Please design the left end cover of the control unit, the topmost unit of a battery tower. It hides a sealing plate and frames the recess where the inverter's leads are plugged in. All sizes in mm: across from the centre line, up from the module below, out from the unit's tube.

- The tube is 297 deep and 2 to 173.5 high. The cover leaves a seam of 1, stands 0.5 proud, and ends 15.5 out.
- The recess's mouth is 216 x 76 with corner radius 6, centred 103 high. Its rim is 2.3 thick and ends 14 out.
- M4 posts at ±128, 22.5 and 153 high, end 12 out.
- A handle on the module below, 130 wide and 4 to 11 out, enters from underneath. An M5 screw from outside locks into it on the centre line, 37.5 high.

The plate behind does the sealing, and the tube carries the weight. Sheltered outdoor use; 50,000 a year.

This is a skin with a window, so I draw it from 1 mm galvanised DX51D and powder coat it. The pan measures 298 x 172.5 mm, 0.5 mm proud of the tube on every side.

- **Window.** It is 217 x 77 mm, 0.5 mm larger all round than the recess's mouth, so small errors of position don't narrow the way for the plugs. The sheet still laps the rim by 1.8 mm and hides the gap round the moulding. Its inner face lies 14.5 mm out, 0.5 mm clear of the rim, so the cover seats on its posts and not on the plastic until the M5 screw is tightened. That screw draws the middle dimple 1 mm in, from 12 mm out to the handle's face at 11 mm, and the window's free lower edge can bend in with it far enough to rest on the rim.
- **Notch.** Only the bottom edge is cut, 132 mm wide for the 130 mm handle. Nothing passes the top, so that edge stays whole.
- **Screw seats.** Five dimples, 2.5 mm deep, take the heads. The M4 button heads, 2.2 mm high, are sunk; the M5 one, 2.75 mm high, stands 0.25 mm above the sheet round its dimple. Once tightened it ends 14.75 mm out, 0.75 mm inside the cover's outer face at 15.5 mm. Nearly 16 mm of flat sheet remains between the middle dimple and the window.

CAD program (CadQuery, mm):

```python
"""Port cover."""

import math

import cadquery as cq

WIDTH = 585
DEPTH = 298
CONTROL_H = 173.5
GAP = 2  # the dark seam between two units
CLEAR = {3: 3.4, 4: 4.5, 5: 5.5, 6: 6.6, 8: 9, 10: 11}  # clearance holes
SHELL_L = 554
SHELL_D = 297
COVER_T, COVER_SEAM, COVER_PROUD, COVER_R, COVER_EDGE = 1, 1, 0.5, 6, 4
END_W = (WIDTH - SHELL_L) / 2
RECESS, RECESS_RADII, RECESS_BEND = 2.5, (6.5, 10.5, 13), 2  # dimples that sink the screw heads
COVER_SCREW_IN = 20.5
SPONGE_SET = 2
PLATE_T = 1.5
PLATE_OUT = SPONGE_SET + PLATE_T
HANDLE_W = 130
HANDLE_T = 7.5
JOINT_Z = 37.5
NOTCH_W, NOTCH_OUT = HANDLE_W + 2, PLATE_OUT + HANDLE_T + 1.2  # where a handle passes a cover's rim
PORTS_Z = 103
PORT_WELL = (216, 76, 6)
WINDOW_PLAY = 0.5


def cover_screws(height):
    x, y = SHELL_D / 2 - COVER_SCREW_IN, (height - GAP) / 2 - COVER_SCREW_IN
    middle = (height + GAP) / 2
    return [(-x, middle - y), (x, middle - y), (-x, middle + y), (x, middle + y)]


def oblong(w, h, r, z0, z1, y):
    """An upright block with rounded corners, from z0 to z1."""
    return cq.Workplane("XY", origin=(0, y, z0)).rect(w, h).extrude(z1 - z0).edges("|Z").fillet(r)


def drawn_pan(size, middle, rim, edge, t):
    """A pan t thick that closes an end of the tower, open toward its rim."""
    w, h, r = size
    outside = oblong(w, h, r, rim, END_W, middle).faces(">Z").edges().fillet(edge)
    inside = oblong(w - 2 * t, h - 2 * t, r - t, rim, END_W - t, middle).faces(">Z").edges().fillet(edge - t)
    return outside.cut(inside)


def cover_size(height):
    return DEPTH, height - GAP + 2 * COVER_PROUD, COVER_R


def screw_seat(hole):
    """A sunk screw seat of the cover's thickness, bent down from the skin around its hole."""
    skin, (floor, slope, edge) = END_W - COVER_T / 2, RECESS_RADII
    low, half = skin - RECESS, COVER_T / 2
    angle = math.atan2(RECESS, slope - floor)
    sin, cos = math.sin(angle), math.cos(angle)
    inner, outer = RECESS_BEND, RECESS_BEND + COVER_T
    bend = RECESS_BEND + half
    run = bend * math.tan(angle / 2)
    x1, z1 = floor - run, low + bend  # centre of the lower bend
    x2, z2 = slope + run, skin - bend  # centre of the upper bend
    return (
        cq.Workplane("XZ")
        .moveTo(hole / 2, low - half)
        .lineTo(x1, low - half)
        .tangentArcPoint((x1 + outer * sin, z1 - outer * cos), relative=False)
        .lineTo(x2 - inner * sin, z2 + inner * cos)
        .tangentArcPoint((x2, skin - half), relative=False)
        .lineTo(edge, skin - half)
        .lineTo(edge, skin + half)
        .lineTo(x2, skin + half)
        .tangentArcPoint((x2 - outer * sin, z2 + outer * cos), relative=False)
        .lineTo(x1 + inner * sin, z1 - inner * cos)
        .tangentArcPoint((x1, low + half), relative=False)
        .lineTo(hole / 2, low + half)
        .close()
        .revolve(360, (0, 0), (0, 1))
    )


def cover_pan(height, notches):
    """A shallow drawn pan with sunk screw seats; its rim is notched where a handle passes."""
    pan = drawn_pan(cover_size(height), (height + GAP) / 2, COVER_SEAM, COVER_EDGE, COVER_T)
    for hole, at in ((CLEAR[4], cover_screws(height)), (CLEAR[6], [(0, JOINT_Z)])):
        pan = pan.cut(
            cq.Workplane("XY", origin=(0, 0, END_W - COVER_T))
            .pushPoints(at)
            .circle(RECESS_RADII[-1] - 0.5)
            .extrude(COVER_T)
        )
        seat = screw_seat(hole)
        for x, y in at:
            pan = pan.union(seat.translate((x, y, 0)))
    return pan.cut(
        cq.Workplane("XY")
        .pushPoints([(0, y) for y in notches])
        .rect(NOTCH_W, 2 * COVER_EDGE)
        .extrude(NOTCH_OUT)
    )


well_w, well_h, well_r = PORT_WELL
cover = cover_pan(CONTROL_H, (GAP,)).cut(
    oblong(
        well_w + 2 * WINDOW_PLAY,
        well_h + 2 * WINDOW_PLAY,
        well_r + WINDOW_PLAY,
        END_W - COVER_T,
        END_W,
        PORTS_Z,
    )
)

result = cover
```
